Design the small gear that turns on a fixed axle in a servo and carries a larger wheel on its lower end. Heights are from the servo's underside.
- Axle: 1.59 mm, hardened steel, greased.
- Carried wheel: bore 3.30 mm, from 26.1 to 27.6 mm. It brings in 0.037 N·m at stall, at up to 4,550 rpm, and must not slip.
- Driven wheel, at 5:1: module 0.3, 50 teeth, 20° pressure angle, profile shift −0.4, axis 9.0 mm away, teeth from 28.1 to 29.7 mm.
- A fixed bush ends at 26.0 mm below, and another gear starts at 30.2 mm above.
- Yearly need: 20,000.

5:1 against 50 teeth means ten teeth, and a shift of +0.4 keeps them nearly free of undercut. The root is then only 2.49 mm across. A 1.62 mm bore, with 0.03 mm of play on the axle, leaves 0.43 mm of wall.

With so little metal I choose 42CrMo4, hardened. The bore is sized with a broach before hardening.

The wheel needs a press seat, but a hob can't stop short against a shoulder without a long run-out. So the blank is turned down to 3.32 mm where the wheel goes, and the hob runs through the whole length. The seat is ten tooth stumps, pressed 0.02 mm into the wheel's bore, and the full teeth above, 3.84 mm across, form the shoulder.

The length of 4.0 mm leaves 0.1 mm of end play at each end.

The model, in FreeCAD:

```python
"""First pinion."""

from math import acos, cos, pi, radians, sin, tan
import FreeCAD as App
import Part
from FreeCAD import Vector


class Gear:
    def __init__(self, module, teeth, shift, bottom, top):
        self.module, self.teeth, self.shift = module, teeth, shift
        self.bottom, self.top = bottom, top


WHEEL_1, PINION_1 = Gear(0.3, 48, -0.4, 26.1, 27.6), Gear(0.3, 10, 0.4, 26.1, 30.1)
PRESSURE_ANGLE, BACKLASH = 20, 0.015  # backlash comes off each tooth
SPIGOT_1, SPIGOT_2, SPIGOT_3 = 3.3, 3.8, 6.6  # the wheels' bores; the pinions' teeth are turned down to fit
PRESS = {SPIGOT_1: 0.02, SPIGOT_2: 0.02, SPIGOT_3: 0.03}  # interference of each
LEAD_IN = 0.15
BUSH_BORE = 1.6
AXLE_FIT, AXLE_PLAY, AXLE_LEAD_IN = 0.01, 0.03, 0.1  # the axles (1.6 f7) stand snug in the bushes, and the pinions run on them in grease
AXLE_D = BUSH_BORE - AXLE_FIT
AXLE_BORE = round(AXLE_D + AXLE_PLAY, 2)


def turned(profile):
    """A solid of revolution about z, from (radius, z) corners."""
    points = [Vector(r, 0, z) for r, z in profile]
    face = Part.Face(Part.makePolygon(points + points[:1]))
    return face.revolve(Vector(0, 0, 0), Vector(0, 0, 1), 360)


def tip_d(gear):
    return round(gear.module * (gear.teeth + 2 + 2 * gear.shift), 2)


def tooth_gaps(gear):
    """What the hob takes away: the involute gaps between a gear's teeth."""
    pitch_r, angle = gear.module * gear.teeth / 2, radians(PRESSURE_ANGLE)
    base_r, root_r = pitch_r * cos(angle), pitch_r + gear.module * (gear.shift - 1.25)
    thickness = gear.module * (pi / 2 + 2 * gear.shift * tan(angle)) - BACKLASH

    def flank_point(r, side):
        pressure = acos(min(base_r / r, 1))
        half_gap = pi / gear.teeth - thickness / (2 * pitch_r) - tan(angle) + angle + tan(pressure) - pressure
        return Vector(r * cos(half_gap), side * r * sin(half_gap), gear.bottom)

    start_r, end_r = max(base_r, root_r), tip_d(gear) / 2 + 0.02
    radii = [start_r + (end_r - start_r) * (k / 4) ** 1.5 for k in range(5)]
    outside = Vector(end_r + 0.1, 0, gear.bottom)
    edges = []
    for side in (-1, 1):
        flank = Part.BSplineCurve()
        flank.interpolate([flank_point(r, side) for r in radii])
        edges.append(flank.toShape())
        if root_r < base_r:
            edges.append(Part.LineSegment(flank_point(root_r, side), flank_point(base_r, side)).toShape())
        edges.append(Part.LineSegment(flank_point(end_r, side), outside).toShape())
    root = Part.Arc(flank_point(root_r, -1), Vector(root_r, 0, gear.bottom), flank_point(root_r, 1))
    edges.append(root.toShape())

    face = Part.Face(Part.Wire(Part.sortEdges(edges)[0]))
    gap = face.extrude(Vector(0, 0, gear.top - gear.bottom))
    return [gap.rotated(Vector(0, 0, 0), Vector(0, 0, 1), (k + 0.5) * 360 / gear.teeth) for k in range(gear.teeth)]


def pinion_profile(gear, spigot, shoulder, end):
    """A pinion whose teeth are turned down between shoulder and end."""
    r, tip, seat = AXLE_BORE / 2, tip_d(gear) / 2, (spigot + PRESS[spigot]) / 2
    other, c = gear.bottom + gear.top - end, LEAD_IN if end < shoulder else -LEAD_IN
    mouth, m = r + AXLE_LEAD_IN, AXLE_LEAD_IN * c / LEAD_IN
    return [(r, end + m), (mouth, end), (seat - LEAD_IN, end), (seat, end + c), (seat, shoulder), (tip, shoulder),
            (tip, other - c), (tip - LEAD_IN, other), (mouth, other), (r, other - m)]


profile = pinion_profile(PINION_1, SPIGOT_1, WHEEL_1.top, PINION_1.bottom)
gear = PINION_1

# half a tooth pitch round, so that the seam of the turned faces falls in a gap
blank = turned(profile).rotated(Vector(0, 0, 0), Vector(0, 0, 1), 180 / gear.teeth)

result = blank.cut(tooth_gaps(gear))
Part.show(result)
```
